At nose and tail, two 3 mm laminate plates of a quadcopter's body run one above the other with 28 mm between their faces. Something has to hold them apart and together at four points. The plates have 3.2 mm holes there. M3 screws come from above and below, reach 4 to 5 mm past the plates and pull with about 500 N. The plates' edges are 4.5 mm from the holes' axis.

Small plastic brackets for the camera and an aerial are slipped over these pieces before the upper plate goes on. They will be bored to suit, but they need a smooth, round and constant outside. They weigh a few grams, so the screws give the main load. Number needed: 1,600 a year, for use outdoors.

A plain round pillar does all of this: 5 mm across and 28 mm long, turned from aluminium. Bright bar of that size already has the smooth outside that the brackets need, so only the ends are machined.

The diameter comes from the thread. M3 in a 5 mm bar leaves 1 mm of metal all round, and the pillar stays 2 mm inside the plates' edges. The smallest bearing face is the end, where the 0.3 mm chamfer leaves 7 mm² round the plate's hole. That is 70 MPa under 500 N.

A 2.5 mm hole is drilled right through, which also saves weight. Each end is tapped 8 mm deep, so no screw runs out of thread. The chamfers also lead the brackets on. Anodising protects the pillar outdoors.

CAD program (FreeCAD, mm):

```python
"""Post."""

import FreeCAD as App
import Part
from FreeCAD import Vector

LEAD_IN = 0.3
TUBE = 25
SPACER_D, SPACER_TAP, TAP_DRILL_M3 = 5, 8, 2.5
PLATE_T = 3
MOUNT_T, MOUNT_EAR = 3.5, 3
TUBE_Z = MOUNT_EAR + MOUNT_T + TUBE / 2
LOWER_Z = TUBE_Z - TUBE / 2 - PLATE_T
UPPER_Z = TUBE_Z + TUBE / 2
POST_L = UPPER_Z - LOWER_Z
d = SPACER_D
length = POST_L
bore = TAP_DRILL_M3
tap_depth = SPACER_TAP

part = Part.makeCylinder(d / 2, length)
rims = [e for e in part.Edges if isinstance(e.Curve, Part.Circle)]
part = part.makeChamfer(LEAD_IN, rims)
part = part.cut(Part.makeCylinder(bore / 2, length))
for z in (0, length - tap_depth):
    part = part.cut(Part.makeCylinder(3 / 2, tap_depth, Vector(0, 0, z)))

result = part
Part.show(result)
```
